This is the flexing gear of a 100 to 1 strain wave reducer with a hollow input shaft. It is held still at its rear while a cam bends its front. Datum: the rear face of the output bearing's outer ring; plus is forward.

- Ring gear: 202 teeth, from +16.2 to +28.7 mm. Its gaps are 0.70, 0.37 and 0.21 mm wide at 62.8, 63.25 and 63.7 mm diameter.
- Cam bearing: 61 mm outside, from +16.7 to +25.7 mm; lift 0.27 mm.
- Output ring: turns from +1.5 mm forward, bore 66 mm.
- Outer ring: 109.98 mm across, open to 88 mm at the datum. A cover, bored 110 mm, clamps from -3.3 mm, with an O-ring 90.5 x 1.5 mm in a groove of its own against the rim. Twelve M4 and four M3 screws pass on 102 mm, the M3 at 75° and every 90° on.
- Torque: 67 N m rated, 157 start-stop, 284 momentary; input to 5,000 rpm.
- Grease must stay in.
- 2,000 a year.

The middle must stay open for a shaft, so the barrel turns outward into its diaphragm. Both are 0.3 mm thick to bend easily. At 157 N m the barrel's shear is 157 / (2π × 30.65² × 0.3 mm³) = 89 MPa; bending adds to it, so fatigue needs testing.

The diaphragm runs from 61.6 to 88 mm, where the clamped rim begins, 3.3 mm thick and 109.98 mm across. An O-ring in the rim's front face and the cover's own at its rear face keep the grease in.

Two teeth fewer than the ring's 202 make 200, here of module 0.3 and 62.9 mm over the tips. With this gear held, the exact ratio is 202 / 2 = 101. The lift takes them 0.32 mm into the ring at the lobes and 0.22 mm clear of it at the short axis. The bent barrel is a cone, so the gaps follow a crown of 600 mm radius.

It is cut from hardened and tempered 42CrMo4 tube, as later hardening would warp the wall: bored while thick, thinned from outside, hobbed and peened.

The model, in CadQuery:

```python
"""Hat flexspline. Its axis is z, which points forward; the brief's datum lies at z = -33.7 (RIM_Z)."""

import math
import cadquery as cq

BREAK = 0.3
CHAMFER = 0.5
PILOT_FIT = 0.02
CLEAR = {3: 3.4, 4: 4.5, 5: 5.5, 6: 6.6}  # ISO 273
GLAND = {1: (1.5, 0.75), 1.5: (2, 1.15)}  # O-ring cord: width and depth of its groove
PRESSURE_ANGLE, DEDENDUM, HOB_TIP = 20, 1.25, 0.38  # the last two in modules: depth and root radius of a gap
HAT_GEAR = dict(module=0.3, teeth=200, shift=4.6, thin=0, tip=62.9, crown=600)
CROWN_AT = 9  # from the mouth to the crown's top
FLEX_BORE, FLEX_WALL, DIAPHRAGM = 61, 0.3, 0.3
FLEX_OD = FLEX_BORE + 2 * FLEX_WALL
FLEX_FACE, FLEX_RUNOUT, FLEX_KNEE, FLEX_ROOT = 11, 2.5, 2, 1  # tooth length, its taper, corner and root radii
COVER_SCREWS = 4
REAR_SCREW_ANGLE = 75
OUTER_D = 110
OUTER_PCD, OUTER_HOLES = 102, 12  # size 25 mounting pattern, for M4
HAT_FLEX_Z = -6.5
RIM_Z = -33.7
RIM_T = 3.3
RIM_BORE = 88
RIM_BACK_Z = RIM_Z - RIM_T
RIM_ORING = (90.5, 1.5)
HAT_FLEXSPLINE = [
    (FLEX_BORE, HAT_FLEX_Z, 0.2), (HAT_GEAR["tip"], HAT_FLEX_Z, 0.2), (HAT_GEAR["tip"], HAT_FLEX_Z - FLEX_FACE),
    (FLEX_OD, HAT_FLEX_Z - FLEX_FACE - FLEX_RUNOUT, -FLEX_KNEE), (FLEX_OD, RIM_Z, -FLEX_KNEE), (OUTER_D - PILOT_FIT, RIM_Z, BREAK),
    (OUTER_D - PILOT_FIT, RIM_BACK_Z, CHAMFER), (RIM_BORE, RIM_BACK_Z, BREAK), (RIM_BORE, RIM_Z - DIAPHRAGM, -FLEX_ROOT),
    (FLEX_BORE, RIM_Z - DIAPHRAGM, -FLEX_KNEE - FLEX_WALL)]


def outline(corners):
    """A half section as (radius, level, bend) points; bend is the radius of the arc that leads to the point, + if it turns left."""
    spots, points = [cq.Vector(d / 2, z, 0) for d, z, *_ in corners], []
    for k, (here, (_, _, *edge)) in enumerate(zip(spots, corners)):
        back, ahead = (spots[k - 1] - here).normalized(), (spots[(k + 1) % len(spots)] - here).normalized()
        if not edge:
            points.append((here.x, here.y, 0))
            continue
        radius = max(-edge[0], 0)
        leg = radius / math.tan(back.getAngle(ahead) / 2) if radius else edge[0]
        start, end = here + back * leg, here + ahead * leg
        points += [(start.x, start.y, 0), (end.x, end.y, math.copysign(radius, ahead.cross(back).z))]
    return points


def section(corners):
    """That half section as a closed wire in the XZ plane."""
    points = outline(corners)
    half = cq.Workplane("XZ").moveTo(*points[-1][:2])
    for x, z, bend in points:
        half = half.radiusArc((x, z), -bend) if bend else half.lineTo(x, z)
    return half.close()


def polar(radius, degrees):
    return radius * math.cos(math.radians(degrees)), radius * math.sin(math.radians(degrees))


def tooth_half_angle(gear, radius):
    """Half the angle, in degrees, that a flexspline's involute tooth takes up at that radius."""
    alpha, pitch_d = math.radians(PRESSURE_ANGLE), gear["module"] * gear["teeth"]
    thickness = gear["module"] * (math.pi / 2 + 2 * gear["shift"] * math.tan(alpha)) - gear["thin"]
    there = math.acos(pitch_d / 2 * math.cos(alpha) / radius)
    return math.degrees(thickness / pitch_d + math.tan(alpha) - alpha - math.tan(there) + there)


def flex_gap(gear):
    """What the hob takes out between two teeth, about the x axis: rounded at its root and crowned along z, with the crown's top at z = 0."""
    root = gear["module"] * (gear["teeth"] / 2 - DEDENDUM + gear["shift"])
    radii = (root, gear["tip"] / 2, gear["tip"] - root)
    flank = [polar(r, 180 / gear["teeth"] - tooth_half_angle(gear, r)) for r in radii]
    other = [(x, -y) for x, y in flank]
    crown = (root - gear["crown"], 0, 0), (root - gear["crown"], 1, 0)
    ahead, behind = (math.degrees((length + 1) / gear["crown"]) for length in (CROWN_AT, FLEX_FACE + FLEX_RUNOUT - CROWN_AT))
    form = (
        cq.Sketch()
        .arc(*flank)
        .segment(flank[-1], other[-1])
        .arc(*reversed(other))
        .segment(other[0], flank[0])
        .assemble()
        .vertices("<X")
        .fillet(HOB_TIP * gear["module"])
    )
    return cq.Workplane("XY").placeSketch(form).revolve(ahead + behind, *crown).rotate(*crown, -ahead)


def gap_places(gear, mouth):
    """The places of a flexspline's gaps, which leave a tooth on the y axis."""
    return [cq.Location(cq.Vector(0, 0, mouth - CROWN_AT), cq.Vector(0, 0, 1), 90 + 360 * (k + 0.5) / gear["teeth"])
            for k in range(gear["teeth"])]


# Fitted, it is sprung oval and into mesh. It is drawn round, as made
gap = flex_gap(HAT_GEAR).val()
gaps = cq.Workplane("XY").newObject([gap.moved(place) for place in gap_places(HAT_GEAR, HAT_FLEX_Z)])
groove_d, (groove_width, groove_depth) = sum(RIM_ORING), GLAND[RIM_ORING[1]]

result = (
    section(HAT_FLEXSPLINE)
    .revolve(360, (0, 0, 0), (0, 1, 0))
    .copyWorkplane(cq.Workplane("XY", origin=(0, 0, RIM_Z)))
    .circle((groove_d + groove_width) / 2)
    .circle((groove_d - groove_width) / 2)
    .cutBlind(-groove_depth)
    .polarArray(OUTER_PCD / 2, 0, 360, OUTER_HOLES)
    .hole(CLEAR[4])
    .polarArray(OUTER_PCD / 2, REAR_SCREW_ANGLE, 360, COVER_SCREWS)
    .hole(CLEAR[3])
    .cut(gaps)
)
```
